Here's a small one: the outermost nut on the left of a bicycle rear hub, 20,000 a year. It locks the bearing setting by jamming against a spacer nut, whose face is 16.6 mm across, and its other side is the face that the frame's dropout is clamped against. The axle thread is 13/32 in x 26 tpi. From dropout to spacer nut there is 5 mm, all of it for this nut. The wheel must not creep in the dropout when the chain pulls with about 1.6 kN. A mechanic needs to get a spanner on it with the wheel out. It sees rain and salt.

The nut has two jobs in 5 mm of length, so it is stepped. On the dropout side is a 21 mm collar. Behind it a 17 mm neck has two flats, 15 mm apart and 3.2 mm high, enough for a thin spanner.

Forty radial ribs, 0.3 mm wide and high, stand on the collar's face between 5.6 and 8 mm radius. Their crests add up to about 29 mm², but roughly a quarter of that stands over the dropout's open slot, 10 mm wide. The rest puts the clamping force on about 21 mm², so the ribs bite into the dropout and resist creep. Their crests are flat, which keeps them from crumbling.

The ribs must be harder than the frame, while the threaded body should stay tough. C10C cold-heading steel, case hardened at the face, gives both. The die forms collar, flats and ribs in the blank, and only the thread is cut afterwards. The finish is blackened, which needs oil to hold off salt.

CAD program (FreeCAD, mm):

```python
"""Left locknut."""

import FreeCAD as App
import Part
from FreeCAD import Vector

AXLE_D = 10.32
LEFT_NUT_D, LEFT_NUT_COLLAR, LEFT_NUT_NECK, LEFT_NUT_FLATS, LEFT_NUT_L = 21, 1.8, 17, 15, 5
SERRATIONS, SERRATION_R, SERRATION_W, SERRATION_H = 40, (5.6, 8), 0.3, 0.3  # flat crests


def serrations(outer=SERRATION_R[1]):
    """Narrow radial ribs, which bite into the dropout."""
    rib = Part.makeBox(
        outer - SERRATION_R[0], SERRATION_W, SERRATION_H,
        Vector(SERRATION_R[0], -SERRATION_W / 2, 0),
    )
    return [
        rib.rotated(Vector(0, 0, 0), Vector(0, 0, 1), i * 360 / SERRATIONS)
        for i in range(SERRATIONS)
    ]


def edges_at(shape, z):
    """Edges that lie at height z."""
    return [e for e in shape.Edges if all(abs(v.Z - z) < 1e-5 for v in e.Vertexes)]


collar = Part.makeCylinder(
    LEFT_NUT_D / 2, LEFT_NUT_COLLAR - SERRATION_H, Vector(0, 0, SERRATION_H)
)
collar = collar.makeFillet(0.5, edges_at(collar, SERRATION_H))
collar = collar.makeFillet(0.3, edges_at(collar, LEFT_NUT_COLLAR))

neck = Part.makeCylinder(
    LEFT_NUT_NECK / 2, LEFT_NUT_L - LEFT_NUT_COLLAR, Vector(0, 0, LEFT_NUT_COLLAR)
)
neck = neck.makeFillet(0.5, edges_at(neck, LEFT_NUT_L))
neck = neck.common(
    Part.makeBox(
        LEFT_NUT_FLATS, LEFT_NUT_D, 3 * LEFT_NUT_L,
        Vector(-LEFT_NUT_FLATS / 2, -LEFT_NUT_D / 2, -1.5 * LEFT_NUT_L),
    )
)

bore = Part.makeCylinder(AXLE_D / 2, 3 * LEFT_NUT_L, Vector(0, 0, -LEFT_NUT_L))

result = collar.fuse(neck).cut(bore).fuse(serrations()).removeSplitter()
Part.show(result)
```
